- Pushes a vise's moving jaw with 4 kN and pulls it back when unwound. Datum: the floor of the jaw's blind bore, on the axis.
- Jaw: bore 11.8 mm, 20 mm deep. A fixed pin, 4 mm in diameter, stands across it 10 mm from the floor, its end 4.75 mm from the axis.
- Boss: fixed, 20 mm long, threaded trapezoidal 16 x 4, its outer 3.5 mm countersunk. Its near face is 110 mm from the floor with the jaws shut and 20 mm with them open.
- Handle: a 10 mm bar that slides crosswise through the screw, with a 13 mm knob at each end.
- With the jaws shut, a slide below can reach 133.5 mm from the floor. The swinging bar must pass beyond it.
- About 7.5 Nm by hand; chips and oil.
- 5,000 a year.

The screw carries thrust and torque together and its end rubs on iron, so I turn it from C45 bar and blacken it.

The end is 11.4 mm in diameter for 22 mm, which enters the bore freely. Its tip is domed to a 40 mm radius, so it pushes near the axis and loses little torque there. A groove, 9 mm in diameter and 5 mm wide, takes the pin. Its walls stand 0.25 mm and 0.75 mm off the pin, so thrust goes to the dome and only the pull back uses the pin. The groove is the smallest section: 4,000 / 63.6 = 63 MPa.

The thread runs from the end of the tip to 126 mm, which keeps at least three full turns in the boss at either end of the travel. A relief follows, then a 19 mm head with a 10.2 mm cross hole. The hole's centre is 142 mm from the tip, so the bar clears the slide by 3.5 mm and its knobs clear it by 2 mm.

The part in FreeCAD (millimetres):

```python
"""Clamp screw. Origin: the tip."""

import FreeCAD as App
import Part
from FreeCAD import Vector
from math import cos, radians, sin, tan

THREAD_ANGLE = 30
CREST_GAP = 0.25
BACKLASH = 0.1
CLAMP_D, CLAMP_P, CLAMP_L, HEAD_D, HEAD_L = 16, 4, 134, 19, 16  # the handle clears the slide below
TIP_D = 11.4
TIP_L = 22
DOME_R, DOME_ANGLE = 40, 7  # the domed tip pushes on its axis, with little friction
NECK_AT, NECK_W, TIP_NECK, TIP_PLAY = 10, 5, 9, 0.25  # groove by which it draws the jaw back
DOG_D = 4
HANDLE_HOLE = 10.2
NECK_FROM = NECK_AT - DOG_D / 2 - TIP_PLAY


def groove_sizes(d, pitch, inside):
    """Diameter and width of the floor of a trapezoidal thread. The backlash comes off the screw."""
    width = pitch / 2 - (pitch / 2 + 2 * CREST_GAP) * tan(radians(THREAD_ANGLE / 2))
    return (d + 2 * CREST_GAP, width) if inside else (d - pitch - 2 * CREST_GAP, width + BACKLASH)


def cut_thread(body, d, pitch, start, length, inside=False):
    """Cuts a right-hand groove along the z axis of "start". A screw and a nut with the same start are in mesh."""
    floor, width = groove_sizes(d, pitch, inside)
    mouth = d - pitch - 1 if inside else d + 1
    wide = width + abs(mouth - floor) * tan(radians(THREAD_ANGLE / 2))
    corners = [(floor / 2, -width / 2), (mouth / 2, -wide / 2), (mouth / 2, wide / 2), (floor / 2, width / 2)]
    profile = Part.makePolygon([Vector(x, 0, z) for x, z in corners + corners[:1]])
    helix = Part.Wire(Part.makeHelix(pitch, pitch, d / 2))
    turn = helix.makePipeShell([profile], True, True)
    rotation = App.Rotation(Vector(0, 0, 1), -90 if inside else 90)
    turns = []
    for k in range(-2, round(length / pitch) + 1):
        groove = turn.copy()
        groove.Placement = start * App.Placement(Vector(0, 0, k * pitch), rotation)
        turns.append(groove)
    return body.cut(turns)


tip, neck, lead = TIP_D / 2, TIP_NECK / 2, (CLAMP_D - TIP_D) / 2
relief, neck_to = CLAMP_L - 2 * CLAMP_P, NECK_FROM + NECK_W
dome = [Vector(DOME_R * sin(radians(a)), 0, DOME_R * (1 - cos(radians(a)))) for a in (DOME_ANGLE / 2, DOME_ANGLE)]

arc = Part.Arc(Vector(0, 0, 0), *dome).toShape()
points = [
    (tip, 1), (tip, NECK_FROM), (neck, NECK_FROM), (neck, neck_to), (tip, neck_to), (tip, TIP_L),
    (CLAMP_D / 2, TIP_L + lead), (CLAMP_D / 2, relief), (tip, relief + lead), (tip, CLAMP_L), (0, CLAMP_L), (0, 0),
]
outline = Part.makePolygon([dome[-1]] + [Vector(x, 0, z) for x, z in points])
part = Part.Face(Part.Wire([arc] + outline.Edges)).revolve(Vector(0, 0, 0), Vector(0, 0, 1), 360)
part = cut_thread(part, CLAMP_D, CLAMP_P, App.Placement(Vector(0, 0, TIP_L), App.Rotation()), relief - TIP_L)

head = Part.makeCylinder(HEAD_D / 2, HEAD_L, Vector(0, 0, CLAMP_L))
head = head.makeChamfer(1, [e for e in head.Edges if e.BoundBox.ZMin > CLAMP_L + HEAD_L / 2])
handle_hole = Part.makeCylinder(
    HANDLE_HOLE / 2, 2 * HEAD_D, Vector(-HEAD_D, 0, CLAMP_L + HEAD_L / 2), Vector(1, 0, 0)
)

result = part.fuse(head).cut(handle_hole)
Part.show(result)
```
